Along the outer side of our conveyor, the fitters who service it want a narrow ledge to lay tools on. It sits on top of the side rail, a steel box section 60 mm wide with 12 mm corner radii.

Measured from the rail's inner face, nothing may project inward, because fixtures pass there. Outward, the ledge should reach 100 mm, which is 40 past the rail. Two neighbouring sections get one each. The shorter section is 3,000 mm long, and the ledge must not bridge the joint between them, since the sections are taken apart. At least 2.2 m of ledge per section is enough. Allow for 300 N pressed on the outer edge. That makes 40 pieces a year.

A flat bar of plate does this; a folded edge would add a bending step for a load this small. I use 5 mm S235, 2,460 x 100 mm, cut by laser with 6 mm corner radii so that no sharp corner meets a hand. It is welded to the rail and painted in a lighter colour.

The width runs from the rail's inner face to the 100 mm line. The rail's flat top ends 12 mm before its outer face, so the free lever is 52 mm. With 300 N at the edge, spread over 100 mm of length, the stress is 15,600 / 417 = 37 MPa.

At 2,460 mm the strip fits within the 3,000 mm section and stays clear of the joint.

The model, in FreeCAD:

```python
"""Rail strip. The origin is the middle of its underside, which lies on the rail's top; the rail's inner face is at y = -50, and +y points outward."""

import FreeCAD as App
import Part
from FreeCAD import Vector

length, width, thick = 2460, 100, 5
r = 6

strip = Part.makeBox(length, width, thick, Vector(-length / 2, -width / 2, 0))
corners = [e for e in strip.Edges if e.BoundBox.ZLength > thick / 2]
result = strip.makeFillet(r, corners)
Part.show(result)
```
